Three nested compression springs balance a robot's arm. Their moving end needs a seat that passes their force to a pull rod.

Springs, outside diameter and wire: 232 and 21 mm, 182 and 17 mm, 140 and 13 mm. Each inner spring must sit 4 mm nearer the rod than the one round it, and all three have to stay centred without rubbing on each other.

The rod runs up the middle. It is 36 mm thick, and its end is tapped M20, 38 mm deep.

Together the springs push with up to 25 kN, of which the outer one gives nearly half. The seat travels 228 mm inside a drum that is slipped over it through a mouth of 242 mm. The drum is closed and lightly greased.

Quantity: 1,500 a year.

Round steps at three diameters call for turning, from a sawn slice of C45. The rim is 236 mm across: it supports the whole outer spring and passes the drum's mouth with 3 mm all round.

Steps of 188, 146 and 112 mm each fill the inside of one spring with 2 mm of play, so every spring is centred from within. The seats rise by 4 mm from one to the next, as asked.

The rim is 10 mm thick. The highest bending is round the screw's 30 mm head, where disc and hub are 38 mm thick together: taken as simple strips, it sees about 82 MPa at 25 kN. The foot of the hub, where the disc is 18 mm thick, sees about 44 MPa. C45 in bar this thick yields at some 275 MPa, so both are safe.

The hub stands 28 mm above the outer seat. It guides the inner spring over 20 mm and gives the rod's end a flat face. An M20 screw goes through the 21 mm bore from behind and clamps disc and rod together.

The part in CadQuery (millimetres):

```python
"""Spring disc."""

import cadquery as cq

DISC_D, DISC_T, DISC_HUB = 236, 10, 28
SPRINGS = {"Outer spring": (232, 21, 7.5), "Middle spring": (182, 17, 9.5), "Inner spring": (140, 13, 12.5)}  # outside, wire, active coils
SPRING_STEP = 4

SPRING_PILOTS = [outside - 2 * wire - 2 for outside, wire, _ in SPRINGS.values()]

part = cq.Workplane("XY").circle(DISC_D / 2).extrude(-DISC_T)
for d, height in zip(SPRING_PILOTS, (SPRING_STEP, 2 * SPRING_STEP, DISC_HUB)):
    part = part.union(cq.Workplane("XY").circle(d / 2).extrude(height))

result = (
    part.faces(">Z").workplane(origin=(0, 0, 0)).hole(21)
    .faces("<Z or >Z").edges().chamfer(1)
)
```
